Axle for the small front wheel of a robotic mower. The wheel is plastic and turns freely on it, with a 6.2 mm bore and a hub 22.2 long. The pin sits in a plastic fork with 6.1 mm holes; the fork is 23 mm wide inside and 29 outside.

A standard DIN 6799 clip, size 5, secures the far end. The assembler pushes the pin through fork, wheel and fork by hand, without seeing the holes, and a workshop must be able to take it out again.

Worst load is 260 N from a knock, through the wheel. It lives close to the ground in wet grass and grit, without grease. Nothing may stand out more than 5 mm beyond the fork on either side. 40,000 a year.

Wet grass rules out plain steel, so the pin is cold headed in stainless 304 and passivated. Heading forms the stop without waste, and the clip's groove is rolled in.

The shank is 5.94 mm, which slips through the fork's 6.1 mm holes and lets the wheel turn. With 260 N in the middle of a 26 mm span, the bending moment is 1,690 N mm and the stress 82 MPa, well within what 304 stands.

A head 9.4 across and 1.8 thick stops one side. The groove starts 29.1 mm under it, which leaves 0.1 over the fork's width, so the clip goes on without squeezing the fork.

Beyond the groove the pin carries on to 32.7 mm and tapers by 1 mm in radius. That point draws wheel and fork into line as it is pushed through, and it stands out only 3.7 mm.

CAD program (FreeCAD, mm):

```python
"""Axle pin."""

import FreeCAD as App
import Part
from FreeCAD import Vector

FORK_OUT = 14.5
PIN_D = 6


def turned(profile):
    """A profile of radius and height, revolved."""
    points = [Vector(r, 0, z) for r, z in profile]
    face = Part.Face(Part.makePolygon(points + points[:1]))
    return face.revolve(Vector(0, 0, 0), Vector(0, 0, 1), 360)


def pin_profile(grip):
    """A headed pin with a groove for a DIN 6799 clip, size 5, and a point that draws its holes into line."""
    r = PIN_D / 2 - 0.03
    groove = [(r, -grip), (2.5, -grip), (2.5, -grip - 0.75), (r, -grip - 0.75)]
    return [(0, 1.8), (4.2, 1.8), (4.7, 1.3), (4.7, 0), (r, 0), *groove, (r, -grip - 1.8), (r - 1, -grip - 3.6), (0, -grip - 3.6)]


LONG_GRIP = 2 * FORK_OUT + 0.1

pin = turned(pin_profile(LONG_GRIP))

result = pin
Part.show(result)
```
